Two removable panels close the rear of a chiller cabinet, one above the other, and meet 738 mm above the floor. Please design the rail behind that seam. It also ties the two rear posts together.

Measure from the cabinet's middle and from the floor. The posts are 32 mm square steel tube, with their facing sides 349 mm left and right of the middle. The panels' seat must be flush with the posts' rear faces.

Each panel has three M5 screws here, at the middle and 293.5 mm to either side. The upper panel's are at 746 mm and the lower panel's at 730 mm. They are driven from outside, under washers 15 mm across, and come out for service.

Allow for a push of 500 N at mid-span when somebody rolls the cabinet. A drip lip slopes down over the rail, so stay below 765 mm. Drips of coolant may reach it. We build 40 cabinets a year.

A push of 500 N in the middle of a 698 mm rail gives 500 × 698 / 4 = 87 N m. Mild steel tube, 32 mm square with a 3 mm wall, has about 2.0 cm³ left at the middle pair of holes, so it sees 44 MPa. The same section as the posts also brings the rear faces flush, and its ends are sawn square to be welded between them.

One rail serves both panels. Six 7 mm holes lie in three pairs, 8 mm above and below the seam. At that 16 mm pitch the 15 mm washers still clear each other by 1 mm.

The holes take M5 blind rivet nuts, because the inside can't be reached once the ends are welded. Until the nuts go in, the open holes also let hot gas out during welding, so no separate vent is drilled.

The tube is drilled in a jig and powder coated with the frame.

The model, in CadQuery:

```python
"""Seam rail.

The origin is the middle of its left end, seen from the cabinet's front, 738 mm above the floor.
z runs along the rail, x points to the rear and y up.
"""

import cadquery as cq

BOTH = (-1, 1)
RIVET_M5_HOLE = 7
WIDTH = 762
TUBE, TUBE_R = 32, 4
TUBE_WALL = 3
Y_OUT, HALF = WIDTH / 2, TUBE / 2
Y_IN = Y_OUT - TUBE
SCREW_INSET = 19
SCREW_Y = Y_OUT - SCREW_INSET
CORNER_STEP = 68.5
SEAM_STEP = 8
ROW_Y = (CORNER_STEP - SCREW_Y, 0, SCREW_Y - CORNER_STEP)


def rounded_bar(width, radius, length):
    return (
        cq.Workplane("XY")
        .box(width, width, length, centered=(True, True, False))
        .edges("|Z")
        .fillet(radius)
    )


length = 2 * Y_IN

tube = rounded_bar(TUBE, TUBE_R, length).cut(
    rounded_bar(TUBE - 2 * TUBE_WALL, TUBE_R - TUBE_WALL, length)
)

# Rivet nut holes for the panels that meet at the seam, one row each side of it
result = (
    tube.copyWorkplane(cq.Workplane("YZ", origin=(HALF, 0, 0)))
    .pushPoints([(s * SEAM_STEP, Y_IN + y) for s in BOTH for y in ROW_Y])
    .circle(RIVET_M5_HOLE / 2)
    .cutBlind(-(TUBE_WALL + 2))
)
```
